The removable hood over a vehicle's batteries and steering head needs its front and top. From the hood's lower front edge (rearwards, up), the batteries' upper front corner lies at 121, 209 and the steering cables arch at 82, 160. Both want 40 mm of air. The hood ends at 471 mm, flush with cabinets 424 mm high. The side panels follow the vehicle's flanks, which curve inwards at 1,050 mm radius, so the hood is 622 mm wide at its rear and 352 mm at its nose. A trough 270 mm wide, its floor 344 mm up, opens to the rear along the middle. Two people lift the hood off by its sides. 300 a year.

Sheet rolls easily in one direction only, so the skin is part of a cylinder and the flanks' curve goes into its cut edges. The blank is laser-cut from 2 mm DC01 and then rolled.

From the front it rises 39 mm upright, turns through a quarter circle of 385 mm radius and runs flat for the last 86 mm. The circle's centre lies at 385, 39. The batteries' corner is 314 mm from it and the cables 326 mm, so the 383 mm inner face leaves 69 and 57 mm of air.

The middle is cut out 270 mm wide from 153 mm back. That is where the curve's inner face meets the top of the trough's floor, so floor and skin touch along their edges. The skin's outer face ends 1.6 mm above the floor, and the weld fills that step.

The side panels and trough walls are welded along the edges and make the thin sheet stiff enough to lift without a frame. The whole hood is coated after welding.

The part in CadQuery (millimetres):

```python
"""Hood skin, in the vehicle's frame: x runs rearwards and z up from the ground. The hood's lower front edge lies at x = -752, z = 266."""

import math
import cadquery as cq

HALF_WIDTH, NOSE_X = 312, -752
FLANK_R, FLANK_X = 1050, -235  # the flanks curve in towards the nose from here
DECK_Z = 266
SKIN, SEAM_X, TOP_Z = 2, -279, 690
HOOD_R = 385
TROUGH_Y = 135
TROUGH_Z = 610
HOOD_END = SEAM_X - 2
HOOD_CENTRE = (NOSE_X + HOOD_R, TOP_Z - HOOD_R)


def flank_y(x):
    """Half the body's width at x."""
    return HALF_WIDTH - FLANK_R + math.sqrt(FLANK_R**2 - min(x - FLANK_X, 0) ** 2)


TROUGH_FRONT = round(HOOD_CENTRE[0] - math.sqrt((HOOD_R - SKIN) ** 2 - (TROUGH_Z - HOOD_CENTRE[1]) ** 2) + 0.05, 1)

# the plan of the body, open at the rear for the trough
front = NOSE_X - 10
middle = (front + FLANK_X) / 2
trim = (
    cq.Workplane("XY")
    .moveTo(front, -flank_y(front))
    .threePointArc((middle, -flank_y(middle)), (FLANK_X, -HALF_WIDTH))
    .lineTo(FLANK_X, -TROUGH_Y)
    .lineTo(TROUGH_FRONT, -TROUGH_Y)
    .lineTo(TROUGH_FRONT, TROUGH_Y)
    .lineTo(FLANK_X, TROUGH_Y)
    .lineTo(FLANK_X, HALF_WIDTH)
    .threePointArc((middle, flank_y(middle)), (front, flank_y(front)))
    .close()
    .extrude(2 * TOP_Z)
)

# the space under the hood
inside = (
    cq.Workplane("XZ")
    .moveTo(NOSE_X + SKIN, DECK_Z)
    .lineTo(NOSE_X + SKIN, HOOD_CENTRE[1])
    .tangentArcPoint((HOOD_CENTRE[0], TOP_Z - SKIN), relative=False)
    .lineTo(HOOD_END, TOP_Z - SKIN)
    .lineTo(HOOD_END, DECK_Z)
    .close()
    .extrude(2 * HALF_WIDTH, both=True)
    .intersect(trim)
)


def under_skin(face):
    """Whether the face looks forwards or up, and not to a side."""
    normal = face.normalAt()
    return abs(normal.y) < 1e-3 and normal.z > normal.x + 1e-3


faces = inside.faces().filter(under_skin).vals()
skin = cq.Workplane("XY").newObject([face.thicken(SKIN) for face in faces]).combine()

result = skin
```
